Lower half of a quarter-turn ball cam that lifts the cutter of a hand tool. Datum: the vertical axis; angles seen from above.

- Slides on a 5.97 mm greased journal, and rests on a 12 mm washer.
- Carries four 5 mm balls at 13 mm radius, at 60°, 120°, 240° and 300°. They do not roll in this part.
- Upper hub: 34 mm across, with an 8.00 mm bore 15 mm long. It turns and lifts on this part. Its pockets take the balls 1.0 mm deep when down and 0.3 mm deep after a quarter turn. The two faces must never touch. A washer closes the top of its bore.
- A 5.02 mm pin, pressed in at 13 mm radius and 180°, keeps this part from turning. It ends flush with the top face.
- Loads: 60 N down through the balls; 640 Nmm of torque; 20 N sideways, 33 mm above the top face.
- 300 a year.

The hub is a disc with a hollow pivot, turned in one piece from 303 so that bore and pivot run true. The balls stay still in it, so it needs no hardening.

The disc is 34 mm across, like its partner, and 5.5 mm thick. Each ball seat is a 5.1 mm drilled hole with a 118° point, which sets the ball's height by depth alone. The ball stands 1.2 mm proud: with 1.0 mm of it in a pocket, the faces stay 0.2 mm apart. About 1.3 mm of metal is left under the drill point.

The pivot is 7.97 mm across and 14.5 mm tall. It ends 0.7 mm below the top of the upper hub's bore, so the washer there rests on the upper hub and not on the pivot. Its wall is 1 mm. The hand's 20 N at 33 mm gives about 20 MPa at its root.

The bore is 6.00 mm, for 0.03 mm of greased play. The pin's hole is 5.00 mm, for a press fit.

The model, in FreeCAD:

```python
"""Lower hub."""

from math import cos, radians, sin, tan

import FreeCAD as App
import Part
from FreeCAD import Vector

BREAK = 0.3  # broken edges
FIT = 0.03  # play of the hubs' greased bearings, taken off the shaft
JOURNAL_D = 6
HUB_D, LOWER_HUB_T, LOWER_HUB_CHAMFER, HUB_GAP = 34, 5.5, 1, 0.2
PIVOT_D = 8
PIVOT_L = 14.5
BALL_D, BALL_HOLE, BALL_TRACK = 5, 5.1, 13
BALL_ANGLES = (60, 120, 240, 300)  # in two pairs, so that only each half turn finds the deep pockets
LIFT, DETENT, POINT = 0.7, 0.3, 118  # the pockets are drill points
BALL_SUNK = BALL_D / 2 - HUB_GAP - LIFT - DETENT
BALL_TO_APEX = BALL_D / 2 / sin(radians(POINT / 2))
PIN_X = -13
PIN_SEAT = 5


def ball_places(turn=0):
    return [(BALL_TRACK * cos(radians(a + turn)), BALL_TRACK * sin(radians(a + turn))) for a in BALL_ANGLES]


def height(edge):
    return edge.CenterOfMass.z


point = BALL_HOLE / 2 / tan(radians(POINT / 2))

hub = Part.makeCylinder(HUB_D / 2, LOWER_HUB_T)
hub = hub.makeChamfer(LOWER_HUB_CHAMFER, [min(hub.Edges, key=height)])
hub = hub.makeChamfer(BREAK, [max(hub.Edges, key=height)])

pivot = Part.makeCylinder((PIVOT_D - FIT) / 2, LOWER_HUB_T + PIVOT_L)
pivot = pivot.makeChamfer(BREAK, [max(pivot.Edges, key=height)])
hub = hub.fuse(pivot).removeSplitter()

cutters = [
    Part.makeCylinder(JOURNAL_D / 2, LOWER_HUB_T + PIVOT_L + 2, Vector(0, 0, -1)),
    Part.makeCylinder(PIN_SEAT / 2, LOWER_HUB_T + 2, Vector(PIN_X, 0, -1)),
]
apex_z = LOWER_HUB_T - BALL_SUNK - BALL_TO_APEX
for x, y in ball_places():
    cutters.append(Part.makeCylinder(BALL_HOLE / 2, BALL_D, Vector(x, y, apex_z + point)))
    cutters.append(Part.makeCone(0, BALL_HOLE / 2, point, Vector(x, y, apex_z)))
for cutter in cutters:
    hub = hub.cut(cutter)

result = hub.removeSplitter()
Part.show(result)
```
